Water and dirt enter a pool cleaner from below through two slots, each 190 × 20 mm, and when the pump stops each slot must close by itself so that the dirt stays in. The slot has a flat upright rim, 2.5 mm wide; the hinge's axis runs parallel to it, 5 mm outside the slot's long edge and 2 mm above the rim, in open bearings 4.4 mm across, centred 100 mm to each side of the middle, with 107 mm free to each side. The flow should lift the closure with almost no loss, up to a stop at 70°; there is grit in the water, and 40,000 a year are wanted.

Closing by weight alone needs a plastic that sinks. Polypropylene would float open; acetal, at 1.41 g/cm³, falls shut. The flap has about 12.6 cm³, so it weighs 0.05 N in water, and about 10 Pa under the slot lifts it. A spring would add loss and could clog.

The plate is 195 × 27.5 mm and 2 mm thick. It covers the rim's full 2.5 mm at both ends and at the far edge, and its underside lies 2 mm below the hinge's axis, flat on the rim when shut.

A 3.9 mm rod along the hinge edge stiffens the plate and stands out 5 mm at each end as a trunnion. In the 4.4 mm bearings it has 0.5 mm of play, so grit does not jam it. The trunnions' ends are chamfered and the free corners rounded by 3 mm. It is injection moulded, parted on the hinge's axis, so both halves of the rod release without slides.

The model, in CadQuery:

```python
"""Intake flap. The hinge lies on the X axis; acetal sinks, so the flap falls shut."""

import cadquery as cq

THIN_WALL = 2.5
INTAKE_Y = 60
INTAKE_L = 190
INTAKE_W = 20
HINGE_Y = 75
HINGE_D = 4
FLAP_T = 2
TRUNNION_L = 5
FLAP_L = INTAKE_L + 2 * THIN_WALL

reach = HINGE_Y - INTAKE_Y + INTAKE_W / 2 + THIN_WALL
hinge = (
    cq.Workplane("YZ")
    .circle(HINGE_D / 2 - 0.05)
    .extrude(FLAP_L / 2 + TRUNNION_L, both=True)
    .faces("<X or >X")
    .edges()
    .chamfer(0.5)
)
flap = (
    cq.Workplane("XY")
    .box(FLAP_L, reach, FLAP_T)
    .translate((0, -reach / 2, -FLAP_T / 2))
    .edges("|Z and <Y")
    .fillet(3)
    .union(hinge)
)

result = flap
```
